One ring must turn the rotation of two pinions into equal radial travel of a lathe chuck's four jaws, carrying 920 N m and 15 kN per jaw; 2,000 are needed a year. Measured from the axis and back from the chuck's face, it runs on a hard 131.98 mm sleeve between 36 and 49.6, where a shoulder reaches radius 71, inside a 210 mm cavity that starts at 26 and holds a 131.4 mm hub foot down to 35. The pinions (16 teeth, module 2.5, pressure angle 31°, faces from radius 76 to 102.5, axes 61 back) cross the axis at right angles with a pitch radius of 20 at 102.5; jaw teeth, 4.9 thick and 10 apart, reach from 25.7 to 31 and stand 2.5 further out on each successive jaw, counter-clockwise as seen from the front.

Jaw teeth 10 mm apart that shift by a quarter pitch from slot to slot call for one flat spiral of 10 mm pitch. I make land and groove 5 mm each, which leaves 0.1 mm beside a tooth, and run it for three whole turns, from a mean radius of 69 to 99 mm, to keep it near balance. Its ends are rounded.

The pinion's pitch radius of 20 at 102.5 gives 82 crown teeth on the back. Their gaps are plain vees with a round root, all running to the cone's apex, so a form cutter can mill them.

A spiral is hard to grind after hardening. So the ring is bought toughened, turned, stress relieved, milled and then nitrided, which moves it little, and only bore and faces are ground. The 132 mm bore has 0.02 mm of play on the sleeve. The ring spans 26.05 to 49.5, which leaves 0.15 mm of end play.

The part in CadQuery (millimetres):

```python
"""Scroll. Z runs forward along the axis from the chuck's face, so depths behind the face are negative; angles are from jaw 1."""

import cadquery as cq
from math import atan, cos, hypot, pi, radians, sin, tan

EDGE = 0.5
SHOULDER = -26
SLOT_FLOOR = -31.5
PLAY = 0.05
SCROLL_R, SCROLL_FACE, SCROLL_BACK = 104, SHOULDER - PLAY, -49.5
SCROLL_BORE, COLLAR_R, CROWN_RUNOUT = 66, 71, -43
PITCH, LAND, SPIRAL_START, SPIRAL_SWEEP, SPIRAL_ARC = 10, 5, 69, 1080, 45  # whole turns balance best
MODULE = 2.5
PINION_TEETH = 16
CROWN_TEETH = 82
PRESSURE_ANGLE = 31  # what a 60 degree form cutter leaves along the sloping root
ADDENDUM = 0.9 * MODULE
ROOT_R = 0.3 * MODULE
CROWN_GAP = pi * MODULE / 2 + 0.35  # wider than the tooth, so that the pinion's tips stay as broad as the crown's
TOE, HEEL = 76, MODULE * CROWN_TEETH / 2  # ends of the teeth, from the axis
PITCH_CONE = atan(PINION_TEETH / CROWN_TEETH)
CONE_L = hypot(HEEL, MODULE * PINION_TEETH / 2)
CROWN_TIP = tan(PITCH_CONE - ADDENDUM / CONE_L)
CROWN_VEE = PITCH_CONE + CROWN_GAP / 2 / tan(radians(PRESSURE_ANGLE)) / CONE_L
PINION_AT = (65, 245)
PINION_Z = -61
CROWN_AT = PINION_AT[0] + 180 / CROWN_TEETH  # the first gap: a tooth of the crown stands in each pinion


def polar(r, angle):
    return r * cos(radians(angle)), r * sin(radians(angle))


def spiral(angle, offset=0):
    """A point of the spiral, so far outside the middle of its land."""
    return polar(SPIRAL_START + PITCH * angle / 360 + offset, angle)


def spiral_land():
    land = cq.Workplane("XY", origin=(0, 0, SLOT_FLOOR)).moveTo(*spiral(0, -LAND / 2))
    for a in range(0, SPIRAL_SWEEP, SPIRAL_ARC):
        land = land.threePointArc(spiral(a + SPIRAL_ARC / 2, -LAND / 2), spiral(a + SPIRAL_ARC, -LAND / 2))
    land = land.lineTo(*spiral(SPIRAL_SWEEP, LAND / 2))
    for a in range(SPIRAL_SWEEP, 0, -SPIRAL_ARC):
        land = land.threePointArc(spiral(a - SPIRAL_ARC / 2, LAND / 2), spiral(a - SPIRAL_ARC, LAND / 2))
    land = land.close().extrude(SCROLL_FACE - SLOT_FLOOR)
    # the two ends are the only flat sides
    return land.faces("|Y").edges("|Z").fillet(0.4 * LAND)


# a vee with a round root, running to the cone's apex
half = 3 * MODULE * tan(radians(PRESSURE_ANGLE))
vee = (
    cq.Sketch()
    .polygon([(0, 0), (-half, -3 * MODULE), (half, -3 * MODULE), (0, 0)])
    .vertices(">Y")
    .fillet(ROOT_R)
)
gap = (
    cq.Workplane(cq.Plane(origin=(0, 0, PINION_Z), xDir=(0, 1, 0), normal=(cos(CROWN_VEE), 0, sin(CROWN_VEE))))
    .placeSketch(vee)
    .extrude(CONE_L + 2 * MODULE)
    .intersect(cq.Workplane("YZ", origin=(TOE - 1, 0, 0)).rect(2 * SCROLL_R, 2 * SCROLL_R).extrude(SCROLL_R))
)
gaps = (
    cq.Workplane("XY")
    .polarArray(0, CROWN_AT, 360, CROWN_TEETH)
    .eachpoint(lambda loc: gap.val().moved(loc))
)

scroll = (
    cq.Workplane("XZ")
    .polyline([
        (SCROLL_BORE, SLOT_FLOOR), (SCROLL_BORE, SCROLL_BACK + EDGE), (SCROLL_BORE + EDGE, SCROLL_BACK),
        (COLLAR_R, SCROLL_BACK), (COLLAR_R, CROWN_RUNOUT), (TOE, CROWN_RUNOUT), (TOE, PINION_Z + TOE * CROWN_TIP),
        (SCROLL_R, PINION_Z + SCROLL_R * CROWN_TIP), (SCROLL_R, SLOT_FLOOR),
    ])
    .close()
    .revolve(360, (0, 0, 0), (0, 1, 0))
    .cut(gaps)
    .union(spiral_land())
)

result = scroll
```
